- This part carries the turn of a clamp knob outside a housing wall to a cam fork inside it.
- Datum: the wall's outer face; outward is positive.
- It turns by 65° in a fixed, anodised aluminium bush with a 12 mm bore, from −6.5 to 34.1 mm.
- A fixed nut, 9 mm in diameter, stands on the same axis from 13 to 28.5 mm. From there outward its head fills the bush.
- On the same axis a screw with an 8.4 mm collar moves between 1.2 and 13 mm. Its 4 mm push rod runs inward from there, past the fork's seat.
- The fork has a 12 mm seat from −15.2 to −9.7 mm, and an M3 set screw that bears on this part.
- The knob's M3 set screw reaches in radially at 25.3 mm, through a slot in the bush. Thread lock holds it with its tip 4.7 mm from the axis, 0.2 mm short of the fixed nut.
- Torque: 0.3 N m.
- Greased, splash-protected, −20 to +50 °C.
- Needed: 2,000 a year.

Only a ring between 9 and 12 mm is free round the fixed nut, so the part is a thin tube. It measures 11.96 mm outside, for a running fit in the bush, and 9.3 mm inside, which clears the nut by 0.15 mm all round. The wall is 1.33 mm.

Torque hardly loads it: 300 / (2π × 5.3² × 1.33) is about 1.3 MPa. The point load of the fork's set screw matters more, and so I choose stainless steel 303 over aluminium. It also runs well against the anodised bush.

The tube runs from −15.2 to 28.2 mm, 43.4 mm in all, and stops 0.3 mm short of the nut's head. A 3.1 mm cross hole through one wall at 25.3 mm takes the tip of the knob's screw, which then drives by its sides and not by friction. Turning, boring and one drilled hole make the whole part.

The model, in build123d:

```python
"""Tilt clamp sleeve. z points outward along its axis; the wall's outer face, the datum, lies at z = 35.5."""

import math
from collections import namedtuple
from build123d import *

PLAY = 0.04  # of running fits; it comes off the shaft
PITCH = {1.6: 0.35, 2: 0.4, 2.5: 0.45, 3: 0.5, 4: 0.7, 5: 0.8, 6: 1}  # ISO 261 coarse
TILT_WALL = 35.5
CLAMP_D = 12
CLAMP_BORE = 9.3
CLAMP_END = 28.2
CLAMP_FORK_Z = 13.3
KEEPER_Z = 25.3
Via = namedtuple("Via", "x y")  # a point on an arc
Holes = namedtuple("Holes", "face places d depth kind pitch sink drilled", defaults=("drill", 0, 0, 0))
SUBTRACT = Mode.SUBTRACT


def tan(degrees):
    return math.tan(math.radians(degrees))


def polar(r, angle):
    return r * math.cos(math.radians(angle)), r * math.sin(math.radians(angle))


def outline(points, plane=Plane.XY):
    """A face through points: (x, y), (x, y, radius), (x, y, -chamfer), or Via(x, y) on an arc between its neighbours."""
    with BuildSketch(plane) as sketch:
        with BuildLine():
            for before, point, after in zip(points, points[1:] + points[:1], points[2:] + points[:2]):
                if isinstance(point, Via):
                    ThreePointArc(before[:2], tuple(point), after[:2])
                elif not isinstance(before, Via):
                    Line(before[:2], point[:2])
        make_face()
        for x, y, size in (p for p in points if len(p) == 3 and p[2]):
            corner = sketch.vertices().sort_by_distance((x, y, 0))[0]
            fillet(corner, size) if size > 0 else chamfer(corner, -size)
    return sketch.sketch


def turn(points, plane=Plane.XY, mode=Mode.ADD):
    """Revolves a half section (r, z) about the plane's normal."""
    revolve(outline(points, Plane(plane.origin, plane.x_dir, -plane.y_dir)), Axis(plane.origin, plane.z_dir), mode=mode)


def pitch_of(holes):
    return holes.pitch or PITCH[holes.d]


def pilot_of(holes):
    """Size and full depth of the drill that goes first."""
    if holes.kind == "tap":
        return round(holes.d - pitch_of(holes), 2), holes.drilled or holes.depth + 2.5 * pitch_of(holes)
    return (round(holes.d - 0.2, 1), holes.depth + 0.7 * (holes.kind == "ream")) if holes.kind in ("ream", "bottom") else (holes.d, holes.depth)


def hole_shape(holes):
    (pilot, deep), r, above = pilot_of(holes), holes.d / 2, 2
    mouth = [(holes.sink / 2, above), (holes.sink / 2, 0), (r, r - holes.sink / 2)] if holes.sink else [(r, above)]
    floor = [(0, -deep)] if holes.kind == "seat" else [(pilot / 2, -holes.depth)] * (pilot < holes.d) + [(pilot / 2, -deep)] * (deep > holes.depth) + [(0, -deep - pilot / 2 * tan(20))]
    with BuildPart() as hole:
        turn([(0, above), *mouth, (r, -holes.depth), *floor])
    return hole.part


def drill(*groups):
    for holes in groups:
        with Locations(*(holes.face.location * Pos(*place) for place in holes.places)):
            add(hole_shape(holes), mode=SUBTRACT)


CENTRE = [(0, 0)]


def radial(r, z, angle=0):
    """A plane that looks outward along +y, or so many degrees further round z."""
    return Plane((*polar(r, 90 + angle), z), (*polar(1, angle), 0), (*polar(1, 90 + angle), 0))


FORK_DEPTH = 6
CLAMP_START = CLAMP_FORK_Z + FORK_DEPTH + 1


def clamp_sleeve_hole(wall):  # for the tip of the knob's set screw
    return Holes(radial(CLAMP_D / 2, wall + KEEPER_Z), CENTRE, 3.1, 3)


wall = TILT_WALL

r, bore, end = (CLAMP_D - PLAY) / 2, CLAMP_BORE / 2, wall + CLAMP_END
with BuildPart() as sleeve:
    turn([(bore, CLAMP_START, -0.2), (r, CLAMP_START, -0.4), (r, end, -0.4), (bore, end, -0.2)])
    drill(clamp_sleeve_hole(wall))

result = sleeve.part
```
